The upper half of a camera head's housing is wanted, 20,000 a year. Measure from the tilt axis, with y forward. The lower half meets it at axis height and has a tongue 0.95 mm thick standing 1.5 mm up along its inner edge. Four 2.2 mm tapping screws come up through it, 26 mm to each side at y = -45 and y = 39, and its posts end 8 mm above the axis.

A front ring with a 60 mm neck has a groove 2.6 mm wide behind y = 55, which grips the housing's front wall. At both sides, shafts and a tilting tongue need a clear radius of 22.5 mm. The arms' inner walls stand 40 mm from the middle, and their round drums are 59.6 mm across. The rear end must stay within 73 mm of the axis as it swings. The camera block inside is 40 mm square, ends at y = -44 and gives off 3 W, with no fan.

This is a cosmetic cover that has to breathe. It is moulded in ABS with 2 mm walls.

A barrel of about 36 mm radius clears the square block. It narrows to 33.5 mm at the rear end, whose draft brings the corner to y = -63.5, so it swings at √(63.5² + 33.5²) = 71.8 mm. Round shoulders continue the drums' shape and end 39.5 mm from the middle, just inside the arms.

Warm air leaves through twelve slots near the rear, in three groups of four. They are only 1.2 to 1.4 mm wide and all point straight up, so blades in the mould form them without slides.

The lower edge is rebated over the tongue and leaves a 0.3 mm seam, which hides small mismatches. Four bosses end 8 mm up and take the screws in 1.65 mm pilots, 10 mm deep. The side openings have a radius of 22.8 mm, and the front opening 30.1 mm.

The model, in FreeCAD:

```python
"""Upper shell."""

import math
import FreeCAD as App
import Part
from FreeCAD import Vector

WALL = 2


def tan(angle):
    return math.tan(math.radians(angle))


def polar(r, angle):
    return r * math.cos(math.radians(angle)), r * math.sin(math.radians(angle))


def mirrored(*points):
    return [(side * x, y) for x, y in points for side in (1, -1)]


PILOT_L = 10
DRUM_R = 29.8
REAR_Y, FRONT_Y, REAR_R, MID_R, FRONT_R = -64, 55, 33.5, 36.6, 36.3
SHOULDER_X, SHOULDER_TAPER, HEAD_DRAFT = 39.5, 2, 0.7
RING_R = 38.5
SLOTS = [(-39, 35.3), (-46, 34.9), (-53, 34.4), (-59.5, 33.9)]  # place along the barrel, radius there
SLOT_W, SLOT_ARCS = 1.4, [(-44, -22.5), (-13.5, 13.5), (22.5, 44)]
SEAM = 0.3
LIP = 1.5
NECK_R = 30
HEAD_SCREWS, HEAD_SCREW_Z = mirrored((26, -45), (26, 39)), 8


def pin(d, tip, root, draft=0.5):
    """A drafted boss or core pin along z, d across at its tip."""
    wide = d / 2 + abs(root - tip) * tan(draft)
    return Part.makeCone(
        d / 2, wide, abs(root - tip), Vector(0, 0, tip), Vector(0, 0, root - tip)
    )


def rectangle(x, y0, y1, z):
    """A rectangular wire at height z, from -x to x and y0 to y1."""
    return Part.makePolygon([
        Vector(-x, y0, z), Vector(x, y0, z), Vector(x, y1, z), Vector(-x, y1, z), Vector(-x, y0, z)
    ])


def head_half(inset):
    """The upper half of barrel and shoulders, with drafted end faces."""
    rear_axis, front_axis = Vector(0, REAR_Y, 0), Vector(0, FRONT_Y, 0)
    rear, front = Vector(REAR_R - inset, REAR_Y, 0), Vector(FRONT_R - inset, FRONT_Y, 0)
    profile = Part.Wire([
        Part.LineSegment(rear_axis, rear).toShape(),
        Part.Arc(rear, Vector(MID_R - inset, 0, 0), front).toShape(),
        Part.LineSegment(front, front_axis).toShape(),
        Part.LineSegment(front_axis, rear_axis).toShape(),
    ])
    half = Part.Face(profile).revolve(Vector(0, 0, 0), Vector(0, 1, 0), 360)

    shoulder = pin(2 * (DRUM_R - inset) - 0.2, SHOULDER_X + 1, 10, SHOULDER_TAPER)
    shoulder = shoulder.rotated(Vector(0, 0, 0), Vector(0, 1, 0), -90)
    for turn in (0, 180):
        half = half.fuse(shoulder.rotated(Vector(0, 0, 0), Vector(0, 0, 1), turn))

    x, y0, y1 = SHOULDER_X - inset, REAR_Y + inset + 0.1, FRONT_Y - inset - 0.1
    draft = RING_R * tan(HEAD_DRAFT)
    envelope = Part.makeLoft(
        [rectangle(x, y0, y1, 0), rectangle(x - draft, y0 + draft, y1 - draft, RING_R)],
        True,
        True,
    )
    return half.common(envelope)


def head_openings():
    """For the stub shafts and the front ring."""
    shafts = Part.makeCylinder(
        DRUM_R - 7, 2 * (SHOULDER_X + 1), Vector(SHOULDER_X + 1, 0, 0), Vector(-1, 0, 0)
    )
    ring = Part.makeCylinder(NECK_R + 0.1, 10, Vector(0, FRONT_Y + 5, 0), Vector(0, -1, 0))
    return shafts, ring


def rebate(inset):
    return head_half(inset).common(Part.makeBox(200, 200, LIP, Vector(-100, -100, 0)))


def slot_wire(x0, x1, y, z, r):
    """A slot outline at height z, with end arcs of radius r about x0 and x1."""
    a, b = Vector(x0, y - r, z), Vector(x1, y - r, z)
    c, d = Vector(x1, y + r, z), Vector(x0, y + r, z)
    return Part.Wire([
        Part.LineSegment(a, b).toShape(),
        Part.Arc(b, Vector(x1 + r, y, z), c).toShape(),
        Part.LineSegment(c, d).toShape(),
        Part.Arc(d, Vector(x0 - r, y, z), a).toShape(),
    ])


def vent_slots():
    slots = []
    z, height = 15, 25
    r0 = (SLOT_W - 0.4) / 2
    r1 = r0 + height * tan(0.6)
    for y, r in SLOTS:
        for arc in SLOT_ARCS:
            x0, x1 = (polar(r, a)[1] for a in arc)
            x0, x1 = x0 + r0, x1 - r0
            slots.append(Part.makeLoft(
                [slot_wire(x0, x1, y, z, r0), slot_wire(x0, x1, y, z + height, r1)], True, True
            ))
    return slots


shell = head_half(0)
for tool in (head_half(WALL), rebate(0.95), *head_openings(), *vent_slots()):
    shell = shell.cut(tool)
shell = shell.common(Part.makeBox(200, 200, 100, Vector(-100, -100, SEAM)))

# screw bosses
boss = pin(4.6, HEAD_SCREW_Z, MID_R)
pilot = pin(1.65, HEAD_SCREW_Z + PILOT_L, HEAD_SCREW_Z)
boss_limit = head_half(WALL / 2)
for x, y in HEAD_SCREWS:
    place = Vector(x, y, 0)
    shell = shell.fuse(boss_limit.common(boss.translated(place)))
    shell = shell.cut(pilot.translated(place))

result = shell.removeSplitter()
Part.show(result)
```
